Three windows sit in the front plate of a sealed camera box, their inner faces flush with the plate's. Something behind must hold them against their O-rings and carry a small camera.

Positions from the box's centre, seen from the front (right, up), in mm:
- Glass 88 across, view 78, at (-30, -48); glass 74, view 64, at (-30, 55); glass 46, view 36, at (34, 2).
- The plate's inner face is 153 x 204 with 34 mm corners, and can be tapped M3 between the windows.
- A tray's two toes, 8 mm wide, touch that face at ±57, from 92 to 98 below centre.
- Camera: 120 g, behind the smallest window, flat base 42 x 65 and 3 thick, two M3 x 8 screws 56 apart, one above the other. The plate has holes 3.4 wide and 3 deep for their tips.
- O-rings: 2 mm cord, squeezed by 0.5; the largest is 83 across, measured to the middle of the cord.
- Outside pressure up to 0.2 bar above inside: 108 N on the largest glass, taken over its O-ring.
- Dry nitrogen inside. 60 a year.

All three glasses end in one plane, so one flat sheet can hold them and give the camera its seat. It is laser cut from 3.04 mm 5052, 151 x 198 mm with 30 mm corners, just inside the plate's inner face.

Each opening is 2 mm larger than the view and laps 4 mm over the glass. The two large windows have four M3 screws each, on squares of 70 and 62 mm, close round the glass. At 0.2 bar that is 27 N a screw on the largest. Its O-ring pushes harder: at some 2 N per mm, its 261 mm of cord give about 520 N, or 130 N a screw. Together that is about 160 N, little for a stainless M3, which bears some 2 kN. The small window needs only two of its own, on its outer side, since the neighbours' screws hold the sheet on the other.

Two threads M3, 28 mm above and below the small window's centre, take the camera. The sheet gives six turns, ample for 120 g.

Notches 11 mm wide, open at the lower edge, let the tray's toes reach the front plate itself. The tray is then squared by the milled face and not by the sheet.

CAD program (FreeCAD, mm):

```python
"""Left window clamp."""

import FreeCAD as App
import Part
from FreeCAD import Vector

CLEARANCE = {3: 3.4, 4: 4.5, 5: 5.5, 6: 6.6, 8: 9, 12: 13.5}
SPIGOT = (153, 204, 34)
THERMAL_WINDOW = (-30, -48, 78)
BLUE_WINDOW = (-30, 55, 64)
SMALL_WINDOW = (34, 2, 36)
CLAMP_T = 3.04
LEFT_CLAMP_R = 30
THERMAL_CLAMP_PITCH, BLUE_CLAMP_PITCH, SMALL_CLAMP_PITCH = 70, 62, (60, 68)
SMALL_CAMERA_PITCH = 56
TRAY_T = 6.35
TRAY_Z = 94.8
TRAY_TOE = (57, 8)


def corners(w, h, at=(0, 0)):
    return [(at[0] + i * w / 2, at[1] + j * h / 2) for i in (-1, 1) for j in (-1, 1)]


def drill(points, d, depth):
    return [Part.makeCylinder(d / 2, depth, Vector(x, y, 0)) for x, y in points]


def rounded(w, h, r, depth, at=(0, 0)):
    """Block on z = 0, centred on at, with its upright edges rounded."""
    box = Part.makeBox(w, h, depth, Vector(at[0] - w / 2, at[1] - h / 2, 0))
    upright = [e for e in box.Edges if abs(e.CenterOfMass.z - depth / 2) < 1e-6]
    return box.makeFillet(r, upright)


TRAY_FACE = TRAY_Z - TRAY_T / 2
LEFT_WINDOWS = (THERMAL_WINDOW, BLUE_WINDOW, SMALL_WINDOW)
LEFT_CLAMP_SCREWS = [*corners(THERMAL_CLAMP_PITCH, THERMAL_CLAMP_PITCH, THERMAL_WINDOW), *corners(BLUE_CLAMP_PITCH, BLUE_CLAMP_PITCH, BLUE_WINDOW),
                     *corners(*SMALL_CLAMP_PITCH, SMALL_WINDOW)[2:]]
SMALL_CAMERA_SCREWS = [(SMALL_WINDOW[0], SMALL_WINDOW[1] + j * SMALL_CAMERA_PITCH / 2) for j in (-1, 1)]


def make_left_window_clamp():
    plate = rounded(SPIGOT[0] - 2, SPIGOT[1] - 6, LEFT_CLAMP_R, CLAMP_T)
    cuts = [rounded(TRAY_TOE[1] + 3, 20, 1, CLAMP_T, (i * TRAY_TOE[0], -TRAY_FACE - 8.5)) for i in (-1, 1)]      # for the toes of the tray
    for x, y, d in LEFT_WINDOWS:
        cuts += drill([(x, y)], d + 2, CLAMP_T)
    cuts += drill(LEFT_CLAMP_SCREWS, CLEARANCE[3], CLAMP_T)
    cuts += drill(SMALL_CAMERA_SCREWS, 3, CLAMP_T)
    return plate.cut(cuts)


result = make_left_window_clamp()
Part.show(result)
```
